- Closes the foot of a gripper's air cylinder and stops the piston at the end of its closing stroke. Heights are from the foot.
- Seat: a 34 mm bore with a step at height 6.8. Its mouth has a lead-in up to height 4.1.
- A circlip holds the cap from below; its upper face is at height 2.9 and its inside 30.2 across.
- The piston, 31.9 across, must stop with its flat face at height 7.07. The middle of that face, 11.4 across, is taken up by a screw head.
- Air enters sideways through a 2 mm hole at height 7.2, and must get under the resting piston.
- Loads: 0.75 MPa from above, or 508 N from the piston.
- 600 a year, two per product.

Everything about this cap is round, so it is turned complete from 6061 bar.

- The disc is 33.94 across and 3.8 thick. Standing on the circlip it reaches height 6.7, just below the step.
- A central boss, 16 across, rises 0.37 more and meets the piston at 7.07. The gap round it lets air spread under the piston at once.
- The boss bears outside the screw head, on about 99 mm²: 508 N gives 5 MPa.
- The seal groove, 31.6 across and 2 wide, squeezes a 1.5 mm O-ring by 0.3. It starts 1 above the lower face, so the ring bears above the lead-in and below the air hole.
- Under 0.75 MPa the disc bends with about 1.24 × 0.75 × (17 / 3.8)² = 19 MPa, low for this alloy.

CAD program (CadQuery, mm):

```python
"""Rear cap: z runs up from its lower face, which stands 2.9 above the gripper's foot."""

import math
import cadquery as cq

EDGE = 0.3
CEILING = 21.4
REAR_D = 34
CLIP_Z = 1.4
CLIP_T = 1.5
THIN_SEAL_W = 2
JAW_STROKE = 4
WEDGE_ANGLE = 34
OVERRUN = 0.4  # the piston opens so much further to take up the play between its wedge and the jaws, and the jaws get their whole stroke
TAN = math.tan(math.radians(WEDGE_ANGLE))
STROKE = JAW_STROKE / TAN
PISTON_H = 8
PISTON_Z = CEILING - OVERRUN - PISTON_H
REAR_T, REAR_PLAY, REAR_SEAL_D, REAR_BOSS = 3.8, 0.06, 31.6, 16
REAR_SEAL_Z = 1  # the ring bears between the lead-in and the opening port's air hole
REAR_Z0 = CLIP_Z + CLIP_T
REAR_H = PISTON_Z - STROKE - REAR_Z0


r, seal = (REAR_D - REAR_PLAY) / 2, REAR_SEAL_D / 2
cap = (
    cq.Workplane("XZ")
    .polyline([(0, 0), (r, 0), (r, REAR_SEAL_Z), (seal, REAR_SEAL_Z), (seal, REAR_SEAL_Z + THIN_SEAL_W), (r, REAR_SEAL_Z + THIN_SEAL_W),
               (r, REAR_T - EDGE), (r - EDGE, REAR_T), (REAR_BOSS / 2, REAR_T), (REAR_BOSS / 2, REAR_H), (0, REAR_H)])
    .close()
    .revolve(360, (0, 0, 0), (0, 1, 0))
)

result = cap
```
